A worm gear motor aims a spray head through one pair of spur gears, and this is the small one. The wheel has 48 teeth of module 1.5 and 20 degrees, is 14 mm wide, and its centre is 51 mm from the motor shaft. Measured from the motor plate, the wheel lies at 4 to 18 mm. The shaft is 8 mm with a D flat 3 mm from its centre, and ends 12 mm from the plate. Torque is 3.5 N m, about 5 at peak, in both directions at 10 rpm, in grease inside a sealed cover. Play spoils the aim. Two per vehicle and 60 vehicles make 120 a year.

The centre distance fixes the tooth count: 2 × 51 / 1.5 − 48 = 20. Teeth are hobbed in C45 on a turned blank with a wire-cut bore, with 0.1 mm taken off their thickness for running play, and blackened; grease does the rest.

The shaft ends short of the wheel's far side, so the grip has to be on the motor side. I put a plain 20 mm hub there, 7 mm long, with an M4 set screw that bears on the D flat. The hub passes the wheel's tips with 3.5 mm to spare. The teeth are 11 mm wide and 10.5 mm of them meet the wheel. In all the pinion is 18 mm long and stands 0.5 mm off the motor plate.

At peak, 5 N m on a 15 mm radius is 333 N. Over 10.5 mm of width and a form factor of 0.32, that bends a tooth with 333 / (10.5 × 1.5 × 0.32) = 66 MPa, low for C45.

A set screw alone would be the weak spot. An M4 holds about 1.7 kN, which on the shaft's 4 mm radius is 6.8 N m: only 1.4 times the peak, where a torque that reverses asks for about 4. In a round bore the pinion could work loose and spoil the aim. So the bore has a flat 3.01 mm from its centre, a close sliding fit on the shaft's D: the flat carries the torque and the screw only holds the pinion in place. At peak, the half of the flat that bears is 2.6 mm wide and pushes about 1.3 mm from the centre, with 5 N m / 1.3 mm = 3.8 kN. Along 11.5 mm of shaft, less the screw's hole, it has 24 mm², which makes 160 MPa, about half of what C45 yields at. A bore reamed to 8 mm has no metal left for a flat, so the blank is drilled to 5 mm instead and the whole D is wire-cut from there, before the teeth are hobbed true to it.

The part in FreeCAD (millimetres):

```python
"""Pinion. Z runs toward the motor plate; z = 0 is the toothed end, 18.5 mm from the plate."""

import math
import FreeCAD as App
import Part
from FreeCAD import Vector

MODULE = 1.5
PINION_TEETH = 20
BACKLASH = 0.1
PINION_W, PINION_L, PINION_HUB, PINION_BORE, SET_SCREW_AT = 11, 18, 20, 8, 14.5
BORE_FLAT = 3.01  # from the centre: a close sliding fit on the shaft's D


def spur_teeth(teeth, width):
    """An involute gear of 20 degrees with a tooth along +x."""
    pitch = MODULE * teeth / 2
    base, root, tip = pitch * math.cos(math.radians(20)), pitch - 1.25 * MODULE, pitch + MODULE

    def involute(angle):
        return math.tan(angle) - angle

    def half(r):
        return (math.pi * MODULE / 2 - BACKLASH) / (2 * pitch) + involute(math.radians(20)) - involute(math.acos(min(base / r, 1)))

    def at(r, angle):
        return Vector(r * math.cos(angle), r * math.sin(angle), 0)

    radii, edges = [root + (tip - root) * k / 5 for k in range(6)], []
    for k in range(teeth):
        middle = 2 * math.pi * k / teeth
        rising = [at(r, middle - half(r)) for r in radii]
        falling = [at(r, middle + half(r)) for r in radii[::-1]]
        following = at(root, 2 * math.pi * ((k + 1) % teeth) / teeth - half(root))
        for flank, end in ((rising, falling[0]), (falling, following)):
            curve = Part.BSplineCurve()
            curve.interpolate(flank)
            edges += [curve.toShape(), Part.LineSegment(flank[-1], end).toShape()]
    return Part.Face(Part.Wire(edges)).extrude(Vector(0, 0, width))


pinion = spur_teeth(PINION_TEETH, PINION_W)
pinion = pinion.fuse(Part.makeCylinder(PINION_HUB / 2, PINION_L)).removeSplitter()

# makes the bore a D, with its flat on the set screw's side
bore = Part.makeCylinder(PINION_BORE / 2, PINION_L)
bore = bore.cut(Part.makeBox(2, PINION_BORE, PINION_L, Vector(BORE_FLAT, -PINION_BORE / 2, 0)))
pinion = pinion.cut(bore)

set_screw = Part.makeCylinder(4 / 2, 11, Vector(0, 0, SET_SCREW_AT), Vector(1, 0, 0))
pinion = pinion.cut(set_screw)

result = pinion
Part.show(result)
```
